- Runs lengthwise above a locker ceiling and carries a 4 kg camera arch on a vehicle's roof.
- Datum: centre of the front roof beam, measured rearward.
- Roof beams cross under the ceiling at 0, 572 and 1,032 mm. The first and last have M6 nuts in their upper slots.
- Door-stay posts hang below the ceiling at 346 and 686 mm, each with an M6 thread in its top. A door forced past its stop pulls one post with about 290 N sideways, 72 mm below the rail.
- The arch's M6 screws come down through the roof at 576 and 716 mm, and must find their threads despite tolerances.
- Height between the ceiling and the roof's batten: 30 mm.
- Dry, but hot in summer.
- Yearly need: 100.

The arch's screws come down through roof and batten, so fixed threads would have to line up through several layers. A slotted profile avoids that, because nuts slide along its upper slot to meet the screws. The 30 x 30 size with an 8 mm slot fills the height exactly, in 6063-T6.

It is sawn to 1,062 mm, 15 mm past the centre of each end beam, so it bears on their full width. Four 6.6 mm holes go straight down through it, at 0, 346, 686 and 1,032 mm. The outer two hold it to the beams, and the inner two take the posts' screws. Large washers bridge the slot under the heads.

The forced door is the worst load. Taken between the end screws alone, 290 N at 346 mm bends the rail sideways with 67 N m. At a section modulus of 2.4 cm3 that is 28 MPa, a small part of what the alloy bears.

The same pull twists the rail, as it acts 87 mm below the rail's centre. That makes 25 N m, of which 17 N m go to the nearer end. If the 12 mm square core with its 6.8 mm bore took them alone, the shear would be 50 MPa, about half of what the alloy bears, so the rail holds.

CAD program (CadQuery, mm):

```python
"""Roof rail. z runs rearward from its front end, so the front beam's centre is at z = 15; -y is up."""

import math
import cadquery as cq

DOORS = {"front": (-480, 60, -510, -255), "rear": (570, 100, 586, 242)}
SHEET = 2
PROFILE = 30
LIP = 2.1
RIB_T = 8
HINGE_HALF = 8
ROOF_RAIL_X = 268
PILLAR_Y = (DOORS["front"][1] + DOORS["rear"][1]) / 2
PORTALS = [(DOORS["front"][0] - HINGE_HALF, 1), (PILLAR_Y + RIB_T / 2, 1), (DOORS["rear"][0] + HINGE_HALF, -1)]
POST_Y = [y + way * (SHEET + PROFILE / 2) for y, way in PORTALS]
STAY_PIN = (ROOF_RAIL_X, 355)


def sin(angle):
    return math.sin(math.radians(angle))


def cos(angle):
    return math.cos(math.radians(angle))


def both_sides(corners):
    """Corners of the left half, and their mirror images."""
    return corners + [(-c[0], *c[1:]) for c in corners[::-1]]


def door_way(door):
    """From a door's hinge toward its lock, along y."""
    return math.copysign(1, DOORS[door][1] - DOORS[door][0])


PROFILE_SLOT = [(13.5, 15), (4.1, 15), (4.1, 15 - LIP), (8.25, 15 - LIP), (8.25, 9.9), (4.35, 6)]  # 30 x 30, slot 8
PROFILE_OUTLINE = [(round(x * cos(a) - y * sin(a), 2), round(x * sin(a) + y * cos(a), 2)) for a in (0, 90, 180, 270) for x, y in both_sides(PROFILE_SLOT)]
PROFILE_CORE = 6.8
STAY_POST_Y = [DOORS[door][0] + door_way(door) * STAY_PIN[1] for door in DOORS]
RAIL_SCREW_Y = POST_Y[::2] + STAY_POST_Y
ROOF_RAIL_HOLES = [(0, y - POST_Y[0] + PROFILE / 2) for y in RAIL_SCREW_Y]


def profile(length):
    return cq.Workplane("XY").polyline(PROFILE_OUTLINE).close().circle(PROFILE_CORE / 2).extrude(length)


rail = profile(POST_Y[2] - POST_Y[0] + PROFILE)
holes = cq.Workplane("XZ").pushPoints(ROOF_RAIL_HOLES).circle(6.6 / 2).extrude(PROFILE / 2, both=True)

result = rail.cut(holes)
```
